This small gear sits on the end of the hypoid pinion that turns a robot's tool flange. Heights count from the outer face of the pinion's ball bearing, whose bore is 10 mm and whose outer ring is 26. Beyond that face the pinion is a hardened plain round end, ground to 9.02, and it stops at 7. The driving gear has 39 teeth of module 1, its axis 31.5 away, with teeth from 1 to 7. A cover closes the room at 8, and its side wall is 14.5 from our axis. Torque to pass on is 1.27 N·m, 3.2 at peaks, reversing, at up to 5,200 rpm in grease. There is no room beyond the shaft's end for a screw head. 1,500 a year.

With 31.5 mm between axes and 39 teeth on the driver, this gear has 24. It is 26 across the tips and 1.5 clear of the wall.

A key or flat would weaken a 9 mm shaft, and a screw has no room, so a press fit carries the torque. The 9 mm bore is 0.02 under the shaft. That gives about 190 MPa of pressure, and with a friction of 0.12 over some 6.3 mm it holds about 18 N·m, over five times the peak.

The teeth are 6 wide. Below them a boss 14 across and 1 high rests on the bearing's inner ring. It sets the height and keeps the teeth off the outer ring, which stands still.

Root stress at peak is about 267 / (6 × 0.34) = 131 MPa, so wear decides. The gear is 16MnCr5, turned, hobbed and case hardened, and the bore is ground last because the fit depends on it.

CAD program (FreeCAD, mm):

```python
"""Pinion gear. z = 0 is the lower face of the teeth, 1 above the bearing's outer face."""

import math
import FreeCAD as App
import Part
from FreeCAD import Vector


SPUR_MODULE = 1
BACKLASH = 0.06
SPUR_TEETH = 24
SPUR_W = 6


def chamfered(profile):
    """A turned half section in which a third number chamfers that corner."""
    points = []
    for before, (r, h, *size), after in zip(profile[-1:] + profile, profile, profile[1:] + profile):
        for other in (before, after) if size else ():
            share = size[0] / math.dist((r, h), other[:2])
            points.append((r + (other[0] - r) * share, h + (other[1] - h) * share))
        points += [] if size else [(r, h)]
    return points


def spun(profile):
    """A half section of (radius, place along the axis), revolved about z."""
    points = [Vector(r, 0, h) for r, h in profile]
    face = Part.Face(Part.makePolygon(points + points[:1]))
    return face.revolve(Vector(0, 0, 0), Vector(0, 0, 1), 360)


def flank(module, teeth, backlash, top=1.3):
    """Points (radius, half angle of the tooth gap) up a 20 degree involute, from the root to above the tip."""
    pitch, pressure = module * teeth / 2, math.radians(20)
    base, root = pitch * math.cos(pressure), pitch - 1.25 * module
    involute = lambda r: math.tan(math.acos(min(base / r, 1))) - math.acos(min(base / r, 1))
    low = max(base, root + 0.2 * module)
    radii = [root] + [low + (pitch + top * module - low) * k / 2 for k in range(3)]
    return [(r, (math.pi * module / 2 + backlash) / (2 * pitch) + involute(r) - involute(pitch)) for r in radii]


def tooth_gap(module, teeth, backlash):
    """The face of one tooth gap, on the x axis of its gear."""
    upper = [Vector(r * math.cos(a), r * math.sin(a), 0) for r, a in flank(module, teeth, backlash)]
    lower = [Vector(p.x, -p.y, 0) for p in upper]
    edges = Part.makePolygon([upper[1], upper[0], lower[0], lower[1]]).Edges
    edges.append(Part.Arc(*lower[1:]).toShape())
    edges.append(Part.makeLine(lower[-1], upper[-1]))
    edges.append(Part.Arc(*upper[:0:-1]).toShape())
    return Part.Face(Part.Wire(edges))


def spur_gaps(teeth, start, width, module=SPUR_MODULE):
    """The gaps of a gear about z that has a tooth on x."""
    gap = tooth_gap(module, teeth, BACKLASH).translated(Vector(0, 0, start)).extrude(Vector(0, 0, width))
    return [gap.rotated(Vector(0, 0, 0), Vector(0, 0, 1), (k + 0.5) * 360 / teeth) for k in range(teeth)]


SPUR_R = SPUR_MODULE * (SPUR_TEETH / 2 + 1)
PINION_GEAR_BORE = 9
PINION_GEAR = chamfered([(PINION_GEAR_BORE / 2, -1, 0.3), (7, -1), (7, 0), (SPUR_R, 0), (SPUR_R, SPUR_W), (PINION_GEAR_BORE / 2, SPUR_W, 0.3)])

# The gaps run 1 past both faces of the teeth
gear = spun(PINION_GEAR).cut(spur_gaps(SPUR_TEETH, -1, SPUR_W + 2))

result = gear
Part.show(result)
```
